A tubular battery plate needs its 17 tubes shut at the lower end, so that the active powder stays in and each lead spine stays central. Measured from the plate's underside, tubes and spines both end at 3 mm. The tubes are woven polyester of 8.6 mm bore and 0.3 mm wall, in a row at 9.6 mm pitch; the spines are 3.8 mm thick. The piece may be no thicker than the tubes, 9.2 mm, because separators lie on both sides. It stands on four ribs, 3.7 mm wide at the top, at 46 mm pitch and carries a plate of about 3 kg, in sulfuric acid, for 15 years. It is pushed on after filling and must hold by itself. 120,000 are needed a year.

All 17 closures are one PP moulding, which stands the acid and gives a little as it is driven in. A strip 3 mm thick lies under the tubes and passes the weight of the spines to the ribs.

From it rise stoppers 6 mm high. Each starts as an 8.7 mm land, tight in the 8.6 mm bore, then steps out to an 8.9 mm barb and tapers to 8 mm so that it finds its tube. The barb stretches the cloth 3.5%. The tube is then 9.5 mm outside, still within the 9.6 mm pitch, so neighbours don't push each other aside. Toward the separators it stands 0.15 mm proud of the 9.2 mm on each side. Over the cell's six positive plates that adds 1.8 mm to the stack, and the corrugated sheets at its two ends take it: their waves can flatten by 1.5 mm each.

A recess in each stopper grips the spine's tip at 3.7 mm and widens upward to guide it in. It also cores the stopper, which keeps the plastic's thickness close to the strip's. The barbs are undercut, so two cheeks of the mould draw sideways.

The model, in CadQuery:

```python
"""Bottom bar. A barbed stopper for each tube, with a tight recess that centres the spine's tip."""

from math import radians, tan
import cadquery as cq

DRAFT = 0.5  # lean's default; this part gives its own angles
MOULD_DRAFT = 0.75
TUBES, TUBE_PITCH, TUBE_BORE, CLOTH_T = 17, 9.6, 8.6, 0.3  # 163.2 wide together
SPINE_D = 3.8
BOTTOM_BAR_H, STOPPER_H, STOPPER_LAND, STOPPER_LEAD, GRIP = 3, 6, 2.8, 8, 0.1
BARB_D = 8.9  # on each stopper; it stretches the cloth 3.5%, within the pitch
POSITIVE_W = TUBES * TUBE_PITCH
TUBE_D = TUBE_BORE + 2 * CLOTH_T


def lean(height, angle=DRAFT):
    return height * tan(radians(angle))


bar = (
    cq.Workplane("XY", origin=(0, 0, BOTTOM_BAR_H))
    .slot2D(POSITIVE_W, TUBE_D)
    .extrude(-BOTTOM_BAR_H, taper=MOULD_DRAFT)
)

stopper_r = (TUBE_BORE + GRIP) / 2
recess_r = (SPINE_D - GRIP) / 2
lead = lean(STOPPER_H - STOPPER_LAND, STOPPER_LEAD)
stopper = (
    cq.Workplane("XZ")
    .polyline([
        (recess_r, 0),
        (stopper_r, 0),
        (stopper_r, STOPPER_LAND),
        (BARB_D / 2, STOPPER_LAND),
        (BARB_D / 2 - lead, STOPPER_H),
        (recess_r + lead, STOPPER_H),
        (recess_r, STOPPER_LAND),
    ])
    .close()
    .revolve(360, (0, 0, 0), (0, 1, 0))
)
stoppers = (
    cq.Workplane("XY", origin=(0, 0, BOTTOM_BAR_H))
    .rarray(TUBE_PITCH, 1, TUBES, 1)
    .eachpoint(lambda loc: stopper.val().moved(loc))
)

result = bar.union(stoppers)
```
